Sample vials are warmed and shaken in an aluminium block. This part keeps the block's heat in, so that its 60 W heater has power to spare for cold vials.

- The block is 98 × 68 mm with 15 mm corners and 96 mm high. It reaches 100 °C.
- The vial wells start 22 mm above its underside. A heater and its leads enter one long side 10 mm up.
- The block moves in a 4 mm circle at 600 rpm.
- It runs in a fixed opening. With the orbit taken off, 8 mm are free at the short sides and 6 mm at the long sides.
- The part moves with the block and must add little mass.
- 150 a year.

Felt is light, stands 100 °C and follows the corners, so the jacket is one laser-cut strip wrapped round the block. A 0.1 mm film of glue that stands 100 °C holds it there.

It is 4 mm thick. That leaves about 2 mm to the opening at the long sides at the end of each orbit; 6 mm would rub.

It covers the block from 18 mm up to the top edge. The whole height of the wells is wrapped, while the heater and its leads stay free below.

The wrapped area is about 306 × 78 mm, or 0.024 m². Bare, at 10 W/m²K and 75 K above the room, it would lose 18 W. With felt of 0.05 W/mK it loses about 10 W. The ends meet in the middle of a long side with a 0.5 mm gap, where the strip lies flat and no corner pulls the seam open.

The model, in FreeCAD:

```python
"""Agitator jacket."""

import FreeCAD as App
import Part
from FreeCAD import Vector


def rounded_block(a, b, r, bottom, top):
    """A block of half length a and half width b, with its upright edges rounded to r."""
    block = Part.makeBox(2 * a, 2 * b, top - bottom, Vector(-a, -b, bottom))
    middle = (bottom + top) / 2
    uprights = [e for e in block.Edges if abs(e.CenterOfMass.z - middle) < 1e-6]
    return block.makeFillet(r, uprights)


GLUE = 0.1
AGITATOR_BLOCK, WELL_FLOOR, JACKET_T = (49, 34, 15, 96), 22, 4  # the block's half length and width, corner and height
SLIT = 0.5  # the gap between the sheet's two ends

a, b, r = (size + GLUE for size in AGITATOR_BLOCK[:3])
bottom, top = WELL_FLOOR - 4, AGITATOR_BLOCK[3]

outside = rounded_block(a + JACKET_T, b + JACKET_T, r + JACKET_T, bottom, top)
inside = rounded_block(a, b, r, bottom - 1, top + 1)
slit = Part.makeBox(SLIT, JACKET_T + 2, top - bottom + 2, Vector(-SLIT / 2, b - 1, bottom - 1))

result = outside.cut(inside).cut(slit)
Part.show(result)
```
